In a 40-cell pack this frame grips the left ends of cells 21.2 mm across and 70.5 long, stacked in four rows of ten at 23 mm pitch with every second row offset 11.5, and leaves their faces open for nickel plates. In mm from the pack's middle plane and the first cell's axis (x outward/y/z), a right-hand frame meets it at x 0 with 2.9 mm screws that stand out 7 at y/z −4/20, 103.5/−10.5 and 222.6/39.8; tray bosses carry it at 30/−17/−4 and 30/235.5/16, a control board sits at 29/69/75.5 and, with 2 mm of heat spreader and thermal pad under it, at 29/138/73.5, cover ribs end at z 86 beside y 34.5 and 195.5, foam pads of 9 x 14 mm rest on the frame between those ribs, and leads are tied across the top at y 19 and 211, z 79.5. The cells push it endwise with 134 N at 5 g; the case is dry inside, and 20,000 a year are needed.

Forty pockets with feet and bosses in one piece call for injection moulding. The material is flame-retardant PC-ABS, as it touches the cells.

The pockets are 10 mm deep and 21.35 mm wide at the outer end, which leaves 1.65 mm of wall between cells. Lips 1.2 mm thick stand in the gaps between cells and reach 1.8 mm over the cans' rims. They take the 134 N, or 3.3 N a cell, and leave the middle of each face open.

Three ties reach the middle plane, with 8 mm of pilot hole for the screws. They are up to 9.2 mm thick and stand outside the stack, because the gap between three cells holds only a 5.3 mm circle. From the outside they are cored to walls of about 1.2 mm.

Two stools end 0.5 mm under the cover's ribs, so the block is caught in a shock. Two half bridges have 3.5 mm eyes for cable ties.

The part in build123d (millimetres):

```python
"""Left holder."""

import math
from functools import cache
from build123d import *

FINE_DRAFT = 0.6
PILOT = 2.3
CELL_D = 21.2
CELL_L = 70.5
SERIES, PARALLEL, PITCH = 10, 4, 23
ROW = PITCH * math.sin(math.radians(60))
BLOCK_Y, BLOCK_Z = 86.5, 29  # the first cell's axis
POCKET_D, HOLDER_R, HOLDER_T, LIP_D, LIP_T = 21.35, 12.3, 10, 9, 1.2
CELLS = [(PITCH * (c + r % 2 / 2), ROW * r) for c in range(SERIES) for r in range(PARALLEL)]
WEBS = CELLS[:PARALLEL] + CELLS[: -PARALLEL - 1 : -1]
GAPS = [(PITCH * (k + 1) / 2, ROW * (r + (1 + (k + r) % 2) / 3)) for r in range(PARALLEL - 1) for k in range(2 * SERIES - 2)]
LIPS = [(PITCH * (c + r % 2 / 2 - 0.5), ROW * (r - 1 / 3)) for c in range(SERIES + 1) for r in range(PARALLEL)]
TIES = [(PITCH / 2 - 15.6, ROW), (4.5 * PITCH, -10.5), (9 * PITCH + 15.6, 2 * ROW)]
TIE_D = 9.2
TIE_BORE = 6.6
TIE_NOSE = 8
TOP_ROW = (PARALLEL - 1) * ROW
CELL_TOP = BLOCK_Z + TOP_ROW + CELL_D / 2
CROWNS = [BLOCK_Y + PITCH * (c + 0.5) for c in range(SERIES)]  # y of the top cells
FOOT = (10, 8)
FOOT_OUT = 17
FOOT_CLEAR = 3.8
FOOT_X = (CELL_L - HOLDER_T) / 2
FEET = [(-FOOT_OUT, 0), ((SERIES - 0.5) * PITCH + FOOT_OUT, ROW)]
STOOL_YS, STOOL_Z, STOOL_L, STOOL_T, STOOL_LEGS = (CROWNS[1], CROWNS[-2]), 114.5, 22, 2.4, 12
BRIDGE, BRIDGE_YS, BRIDGE_Z, BRIDGE_GAP = (8, 2.4), (CROWNS[0] + 7.5, CROWNS[-1] - 7.5), 108.5, 0.6  # the leads are tied to them
BRIDGE_EYE, BRIDGE_EYES = 3.5, (7, 15, 23)  # each takes two 2.5 mm cable ties
BMS_Y = CROWNS[4]
BMS_Z = 104.5
BMS_HOLES = [(s * 29, t * 1.5 * PITCH) for s in (1, -1) for t in (1, -1)]
BMS_PILOT, BOSS_W, BOSS_BACK = 8.5, 6, 2.5  # the bosses stand back from the plates' solder tags
SPREADER_T = 1.5
THERMAL_T = 0.5
BOARD_SEATS = [(x, BMS_Y + y, BMS_Z - under) for (x, y), under in zip(BMS_HOLES, (SPREADER_T + THERMAL_T, 0))]
ABOVE, BELOW = (Align.CENTER, Align.CENTER, Align.MIN), (Align.CENTER, Align.CENTER, Align.MAX)
HANGING = (Align.CENTER, Align.MAX)
RIGHT = (0, 90, 0)


def level(z):
    return Plane.XY.offset(z)


def outline(corners, inset=0):
    """A polygon, rounded at the corners that have a radius."""
    turn = sum(a[0] * b[1] - a[1] * b[0] for a, b in zip(corners, corners[1:] + corners[:1]))
    with BuildSketch() as shape:
        Polygon(*[c[:2] for c in corners[:: 1 if turn > 0 else -1]], align=None)
        for u, v, radius in (c for c in corners if len(c) == 3):
            fillet(shape.vertices().sort_by_distance((u, v, 0))[0], radius)
        if inset:
            offset(amount=-inset, kind=Kind.INTERSECTION)
    return shape.sketch


@cache
def holder_outline():
    with BuildSketch() as shape:
        add(outline(WEBS))
        with Locations(*CELLS):
            Circle(HOLDER_R)
        with Locations(*TIES):
            Circle(TIE_D / 2)
    return shape.sketch


def cell_pockets():
    with BuildPart() as pockets, Locations(*[Location((CELL_L / 2, u, v), RIGHT) for u, v in CELLS]):
        Cone(POCKET_D / 2 + 0.12, POCKET_D / 2, HOLDER_T, align=BELOW)
    return pockets.part


def holder(well_floor, hole):
    """A frame of pockets over the cell ends at +x, with three hollow ties that reach to the middle."""
    face = Plane.YZ.offset(CELL_L / 2)
    mouth = face.offset(-HOLDER_T)
    bridges = [(y - BLOCK_Y, BRIDGE_Z - BLOCK_Z) for y in BRIDGE_YS]
    with BuildPart() as frame:
        with BuildSketch(face):
            add(outline(WEBS))
        extrude(amount=-HOLDER_T)
        for spots, radius in ((CELLS, HOLDER_R), (TIES, TIE_D / 2)):
            with Locations(face), Locations(*spots):
                Cone(radius - 0.17, radius, HOLDER_T, align=BELOW)
        for x, y, z in BOARD_SEATS:
            with BuildSketch(level(z - BLOCK_Z)):
                with Locations((FOOT_X - BOSS_BACK / 2, y - BLOCK_Y)):
                    Trapezoid(BOSS_W, HOLDER_T - BOSS_BACK, 90 - FINE_DRAFT, rotation=90)
            extrude(amount=BMS_Z - 12 - z)
            with Locations((x, y - BLOCK_Y, z - BLOCK_Z)):
                Hole(PILOT / 2, BMS_PILOT)
        with BuildSketch(face):
            with Locations(*[(u - math.copysign(1, u), v) for u, v in FEET]):  # feet, screwed to the tray
                Rectangle(FOOT[0], FOOT[1] + 0.1)
            with Locations(*[(y - BLOCK_Y, STOOL_Z - BLOCK_Z) for y in STOOL_YS]):  # stools under the foam pads and the cover's ribs
                Rectangle(STOOL_L, STOOL_T, align=HANGING)
                with GridLocations(STOOL_LEGS, 0, 2, 1):
                    Rectangle(2, STOOL_Z - CELL_TOP + 1.5, align=HANGING)
            with Locations(*[(u, v - 1) for u, v in bridges]):  # piers
                Rectangle(2.4, BRIDGE_Z - CELL_TOP + 2, align=HANGING)
        extrude(amount=-HOLDER_T, taper=FINE_DRAFT)
        with BuildSketch(face), Locations(*bridges):  # half of each tie bridge; the halves end 0.6 apart, so that no tie slips off
            Rectangle(*BRIDGE, align=HANGING)
        extrude(amount=(BRIDGE_GAP - CELL_L) / 2, taper=FINE_DRAFT)
        with Locations(*[(x, u, v) for x in BRIDGE_EYES for u, v in bridges]):
            Hole(BRIDGE_EYE / 2, BRIDGE[1])
        with Locations(*[(FOOT_X, u, v) for u, v in FEET]):
            Hole(FOOT_CLEAR / 2, FOOT[1])
        add(cell_pockets(), mode=Mode.SUBTRACT)
        with Locations(mouth), Locations(*GAPS):
            Cone(1.4, 1.25, HOLDER_T - 1.5, align=ABOVE, mode=Mode.SUBTRACT)
        with BuildSketch(face):
            with Locations(*LIPS):
                Circle(LIP_D / 2)
            add(holder_outline(), mode=Mode.INTERSECT)
        extrude(amount=LIP_T)
        with Locations(Plane.YZ), Locations(*TIES):
            Cone(TIE_D / 2 - 0.55, TIE_D / 2 - 0.17, CELL_L / 2 - HOLDER_T, align=ABOVE)
            with Locations((0, 0, well_floor)):
                Cone(TIE_BORE / 2 - 0.35, TIE_BORE / 2, CELL_L / 2 + LIP_T - well_floor, align=ABOVE, mode=Mode.SUBTRACT)
            Cone(hole / 2 + 0.05, hole / 2 - 0.05, well_floor, align=ABOVE, mode=Mode.SUBTRACT)
    return frame.part


result = holder(TIE_NOSE, PILOT).mirror(Plane.YZ)
```
